Floor of the electronics bay on a robot's moving carriage. It also carries the plastic hood and helps to cool the amplifiers. Indoors at up to 40 °C, 300 a year.

Datum: x = 0 is the carriage's middle, y = 0 the beam's centre line, z = 0 the bearers' tops.
- Two aluminium bearers, 20 mm wide, at x = ±95, from y = 40 to 410.
- Two side members rise through this level at x = ±122.5 to ±167.5 and end at y = 115.
- Inside of the hood, which weighs up to 5 kg: x = ±275, y = 45 to 415. Its four posts stand at x = ±246, each on two M4, at y = 70 and 95 or 365 and 390.
- Five devices at x = -160, -70, 80, 148 and 198, each on M4 at y = 270.5 and 399.5. Together 4.4 kg.
- A circuit board on six standoffs, 140 x 90 mm, centred on x = 140, y = 190.
- A cable chain ends underneath at x = -200, y = 205, on two M4 at y = 190 and 220. Its cables come up at x = -140. Their earth lead takes one M4 at x = -222, y = 290.
- The traverse motor lies overhead at x = ±40, back to y = 285, with its underside at z = 10.

The amplifiers want a floor that spreads their heat, and everything on it is accelerated with the carriage. Aluminium does both. I laser-cut 5052 plate, 4.76 mm thick, and leave it flat. At this thickness M4 threads get more than six turns, so the 21 small screws need no nuts underneath.

The plate is 524 mm wide and reaches from y = 120 to 412, leaving 5 mm to the side members' ends. Two ears run forward outside the members to y = 48 and carry the front hood posts. Six countersunk M5 hold it to the bearers, so nothing stands up under the devices. Beyond the bearers it overhangs 157 mm. On the left the cable opening leaves 228 mm of plate to carry 2.5 kg of hood, a 1.5 kg amplifier and the overhang itself. That gives about 5 MPa at rest, still little for 5052.

A 56 x 64 mm opening with 12 mm corners takes the cables up beside the chain's end. Anodising protects the plate, and the earth point is left bare.

The part in FreeCAD (millimetres):

```python
"""Deck. The hood's floor, which carries and cools the amplifiers.

x and y are the brief's; z counts from the robot's mounting face, so the bearers' tops are at z = 615.
"""

import math

import FreeCAD as App
import Part
from FreeCAD import Vector

CARRIAGE_X = -460
PLATE_5 = 4.76
FORMED_WALL = 3
BEARER_X = 95
DECK_Z = 615
DECK_HALF = 262
DECK_TOP = DECK_Z + PLATE_5
HOOD_Y0 = 40
HOOD_Y1 = 420
STAY_X = 246
PANEL_DEPTH = 2
PANEL_Y0, PANEL_Y1 = HOOD_Y0 + PANEL_DEPTH, HOOD_Y1 - PANEL_DEPTH
MEMBER_X = 145
MEMBER_W = 45
MEMBER_Y1 = 115
TRAVERSE_CHAIN_W = 60
TRAVERSE_CHAIN_RUN = 670
CHAIN_PLATE = 30
TRAVERSE_CHAIN_Y = 205
MOTION_CARD_HOLES = [(x, y) for x in (-70, 0, 70) for y in (-45, 45)]
CLEAR = {4: 4.5, 5: 5.5}


def both(size, about=0):
    return (about - size, about + size)


def spots(xs, ys):
    """Places at every combination of the given x and y."""
    return [(x, y) for x in xs for y in ys]


def outline(corners, z):
    """A face at height z through corners (u, v, radius)."""
    arcs = []
    for before, corner, after in zip(corners[-1:] + corners[:-1], corners, corners[1:] + corners[:1]):
        p, r = Vector(corner[0], corner[1], z), corner[2]
        a = (Vector(before[0], before[1], z) - p).normalize()
        b = (Vector(after[0], after[1], z) - p).normalize()
        half = a.getAngle(b) / 2
        reach = r / math.tan(half)
        middle = p + (a + b).normalize() * (r * (1 / math.sin(half) - 1))
        arcs.append((p + a * reach, middle, p + b * reach))
    edges = []
    for arc, following in zip(arcs, arcs[1:] + arcs[:1]):
        edges.append(Part.Arc(*arc).toShape())
        edges.append(Part.LineSegment(arc[2], following[0]).toShape())
    return Part.Face(Part.Wire(edges))


def rectangle(us, vs, r):
    return [(us[0], vs[0], r), (us[1], vs[0], r), (us[1], vs[1], r), (us[0], vs[1], r)]


def prism(corners, zs):
    return outline(corners, zs[0]).extrude(Vector(0, 0, zs[1] - zs[0]))


def drill(d, places):
    """Holes through the deck."""
    return [Part.makeCylinder(d / 2, PLATE_5, Vector(x, y, DECK_Z)) for x, y in places]


def countersinks(m, places):
    depth = 0.62 * m
    return [Part.makeCone(0.5 * m, 1.12 * m, depth, Vector(x, y, DECK_TOP - depth)) for x, y in places]


LOOM_Y = TRAVERSE_CHAIN_Y
DECK_SCREWS = spots(both(BEARER_X), (135, 255, 395))
DECK_CHAIN_SCREWS = spots([-1350 - CARRIAGE_X + TRAVERSE_CHAIN_RUN + CHAIN_PLATE * 2 / 3],
                          both(TRAVERSE_CHAIN_W / 4, TRAVERSE_CHAIN_Y))
DECK_HOLE_X, DECK_HOLE = -140, (56, 64, 12)
DECK_EARTH = [(-222, 290)]
AMPLIFIER_400 = (45, 115, 150)
AMPLIFIER_SCREWS = spots((-160, -70, 80, 148, 198), both(AMPLIFIER_400[1] / 2 + 7, 335))
MOTION_BOARD = (140, 190)
STAY_SCREWS = spots(both(STAY_X), [PANEL_Y0 + FORMED_WALL + y for y in (25, 50)]
                    + [PANEL_Y1 - FORMED_WALL - y for y in (25, 50)])

y0, y1, ear, mouth = HOOD_Y0 + 8, HOOD_Y1 - 8, MEMBER_X + MEMBER_W / 2 + 40, MEMBER_Y1 + 5
half = [(ear, mouth, 6), (ear, y0, 4), (DECK_HALF, y0, 4), (DECK_HALF, y1, 4)]
deck = prism(half + [(-x, y, r) for x, y, r in half[::-1]], (DECK_Z, DECK_TOP))
deck = deck.cut(prism(rectangle(both(DECK_HOLE[0] / 2, DECK_HOLE_X), both(DECK_HOLE[1] / 2, LOOM_Y), DECK_HOLE[2]),
                      (DECK_Z, DECK_TOP)))
deck = deck.cut(drill(CLEAR[5], DECK_SCREWS))
deck = deck.cut(countersinks(5, DECK_SCREWS))
deck = deck.cut(drill(4.2, [(MOTION_BOARD[0] + x, MOTION_BOARD[1] + y) for x, y in MOTION_CARD_HOLES]))
for screws in (DECK_CHAIN_SCREWS, AMPLIFIER_SCREWS, DECK_EARTH, STAY_SCREWS):
    deck = deck.cut(drill(4, screws))

result = deck
Part.show(result)
```
